Dust and small chips must be kept off the sliding guide between two gripper jaws, and 1,500 covers a year are needed for this. With the datum at the centre of the body's top face, which is 59 mm wide between 2.5 mm chamfers, the jaws are 44.5 mm wide, reach 8 mm high and slide along y, their inner ends moving between y ±7.5 shut and y ±17.5 open; finger mounts on the jaws close to y ±20.3, with a lip 10.7 mm up that reaches in to y ±18.3. M2 screws enter the body at x ±26.75 in seats 4.2 mm wide and 1 mm deep, and the cover carries no load beyond handling.

The cover has to span both jaws with very little height to spare. It is moulded in PA6-GF30, 9.5 mm high, with a 1.1 mm roof. That leaves 0.4 mm above the jaws and 1.2 mm below the lips of the finger mounts.

At 38 mm long, it still overlaps the inner ends of the open jaws by 1.3 mm after draft, so no gap opens over the guide. The tunnel is 45.6 mm wide at its feet, about half a millimetre clear on each side. Outside, the cover is 59.5 mm wide and stands 0.25 mm past the body's flat top on each side, which still leaves 1.25 mm of each outer wall bearing on it.

A roof this thin and wide needs stiffening. Two ribs hang 6 mm from it at y ±3.5, in the space that the shut jaws leave free. The shoulders are cored to 1.5 mm walls so that they cool evenly. Pegs of 3.9 mm drop into the body's seats and locate the cover before its screws go in.

The part in build123d (millimetres):

```python
"""Cover."""

import math
from build123d import *

DRAFT = 1
CORNER_R = 0.6
ROOT_R = 0.5
COVER_W, COVER_L, COVER_H, COVER_SIDE, COVER_TOP_W = 59.5, 38, 9.5, 4.6, 50
TUNNEL_W, ROOF_T = 45.6, 1.1
ROOF_RIB_Y, ROOF_RIB_W, ROOF_RIB_H = 3.5, 0.9, 6  # between the heels of the shut jaws
COVER_SCREW_X, COVER_WELL_D = 26.75, 4.1
COVER_HOLE_D = 2.3
COVER_SEAT = 1.8
COVER_WALL = 1.5
PEG_D = 3.9
PEG_H = 0.8
HANGING = (Align.CENTER, Align.CENTER, Align.MAX)
SIDES = (1, -1)
COVER_SCREWS = [(side * COVER_SCREW_X, 0) for side in SIDES]


def mirrored(half):
    """A whole outline from its right half."""
    return half + [(-x, y) for x, y in reversed(half)]


def cover_gable(inset=0):
    """The cover's end view, or a line so far under its roof and shoulders."""
    slope = (COVER_H - COVER_SIDE) / ((COVER_W - COVER_TOP_W) / 2)
    top, side = COVER_TOP_W / 2 - inset * (math.hypot(1, slope) - 1) / slope, COVER_W / 2
    return mirrored([(side, -1), (side, COVER_H - inset - (side - top) * slope), (top, COVER_H - inset)])


def cover_hollows():
    """The tunnel for the jaws, with two ribs across its roof, and four pockets that core out the shoulders."""
    core_in, core_out = TUNNEL_W / 2 + COVER_WALL, COVER_W / 2 - COVER_WALL
    core_from, core_to = COVER_WELL_D / 2 + COVER_WALL, COVER_L / 2 - COVER_WALL
    with BuildPart() as hollows:
        with BuildSketch():
            with GridLocations(core_in + core_out, core_from + core_to, 2, 2):
                RectangleRounded(core_out - core_in, core_to - core_from, CORNER_R)
        extrude(amount=COVER_H, taper=DRAFT)
        with BuildSketch(Plane.XZ):
            Polygon(*cover_gable(COVER_WALL), align=None)
        extrude(amount=COVER_L, both=True, mode=Mode.INTERSECT)
        with BuildSketch(Plane.XZ) as tunnel:
            Trapezoid(TUNNEL_W, COVER_H - ROOF_T, 90 - DRAFT, align=(Align.CENTER, Align.MIN))
            fillet(tunnel.vertices().group_by(Axis.Y)[-1], ROOT_R)
        extrude(amount=2 * COVER_L, both=True)
        with BuildSketch(Plane.YZ):
            with Locations(*[(side * ROOF_RIB_Y, COVER_H - ROOF_T) for side in SIDES]):
                Trapezoid(ROOF_RIB_W, ROOF_RIB_H, 90 - DRAFT / 2, rotation=180, align=(Align.CENTER, Align.MIN))
        extrude(amount=TUNNEL_W / 2, both=True, mode=Mode.SUBTRACT)
    return hollows.part


hollows = cover_hollows()
with BuildPart() as cover:
    with BuildSketch():
        RectangleRounded(COVER_W, COVER_L, CORNER_R)
    extrude(amount=COVER_H, taper=DRAFT)
    with BuildSketch(Plane.XZ) as roof:
        Polygon(*cover_gable(), align=None)
        fillet(roof.vertices().group_by(Axis.Y)[-1], CORNER_R)
    extrude(amount=COVER_L, both=True, mode=Mode.INTERSECT)
    add(hollows, mode=Mode.SUBTRACT)
    with Locations(*COVER_SCREWS):
        Cylinder(PEG_D / 2, PEG_H, align=HANGING)
        Cylinder(COVER_HOLE_D / 2, COVER_H, mode=Mode.SUBTRACT)
    with BuildSketch(Plane.XY.offset(COVER_SEAT)):
        with Locations(*COVER_SCREWS):
            Circle(COVER_WELL_D / 2)
    extrude(amount=COVER_H, taper=-DRAFT / 2, mode=Mode.SUBTRACT)

result = cover.part
```
